Twelve times a year, a folding antenna needs a fitting by which a 0.5 mm plastic line can tie it down for launch, with up to 3.5 N in the line. It sits firmly on a 2.5 mm brass wire and butts against the 4 mm rod from which the wire emerges; from that rod end, the line is threaded through 6 mm along, square to the fold plane and above the wire when stowed, and then runs off 45° downwards. Stowed, the fitting lies on a flat rest 3.5 mm below the wire's axis, which runs from the rod end to 17.5 mm along, and a fence stands beside it from 10.7 to 13.1 mm, its face 2.2 mm from the axis.

The fitting is a small round part with two flats, so it is turned from aluminium bar and then milled; aluminium keeps weight off the end of the rod.

The head is 7 mm in diameter, which puts its underside on the rest, and 8.5 mm long. Flats 4 mm apart give the drill a square face for the line's eyes. These are 1 mm holes, 6 mm along and 2.3 mm off the axis, leaving 0.5 mm to the bore. Outside them 0.7 mm remains at mid-thickness, but less than 0.1 mm at the flats, so the jig must place them closely. There is one on each side, so the collar can be bonded either way up. The line bends 45° over one of their rims, and on a sharp rim it could chafe through at launch and free the antenna. So each rim has a smooth 0.3 mm radius at both flats, on the half towards the bore only; the thin outer half is just deburred.

Beyond the head a neck of 3.8 mm passes the fence with 0.3 mm to spare. It lengthens the bond to 14 mm. The bore is 2.53 mm, a thin glue gap on the 2.5 mm wire, with a small countersink at the neck end.

The model, in build123d:

```python
"""Rod collar. Along x from its foot at the rod's end, with y upwards when stowed; the hold-down line goes through the upper eye."""

from build123d import *

TIP_BORE = 2.53
COLLAR_D, COLLAR_L, COLLAR_FLATS, COLLAR_NECK, COLLAR_NECK_L = 7, 8.5, 4, 3.8, 5.5
EYE_D, EYE_OFF, EYE_AT, EYE_RIM_R = 1, 2.3, 6, 0.3

with BuildPart() as collar:
    with BuildSketch(Plane.YZ):
        Circle(COLLAR_D / 2)
        Rectangle(COLLAR_D, COLLAR_FLATS, mode=Mode.INTERSECT)
    extrude(amount=COLLAR_L)
    with BuildSketch(Plane.YZ):
        Circle(COLLAR_NECK / 2)
    extrude(amount=COLLAR_L + COLLAR_NECK_L)
    with Locations(Plane.YZ.offset(COLLAR_L + COLLAR_NECK_L)):
        CounterSinkHole(TIP_BORE / 2, TIP_BORE / 2 + 0.2, counter_sink_angle=90)
    with Locations((EYE_AT, 0)), GridLocations(1, 2 * EYE_OFF, 1, 2):
        Hole(EYE_D / 2)
    # the line bends over the eyes' rims, so these are rounded at both flats, on the half towards the bore
    for s in (1, -1):
        for k in (1, -1):
            rim, flat = EYE_AT - s * EYE_D / 2, k * COLLAR_FLATS / 2
            with BuildSketch(Plane.XZ.offset(-s * EYE_OFF)):
                with BuildLine():
                    Polyline((rim - s * EYE_RIM_R, flat), (rim, flat), (rim, flat - k * EYE_RIM_R))
                    TangentArc((rim, flat - k * EYE_RIM_R), (rim - s * EYE_RIM_R, flat), tangent=(0, k))
                make_face()
            revolve(axis=Axis((EYE_AT, s * EYE_OFF, 0), (0, 0, 1)), revolution_arc=180, mode=Mode.SUBTRACT)

result = collar.part
```
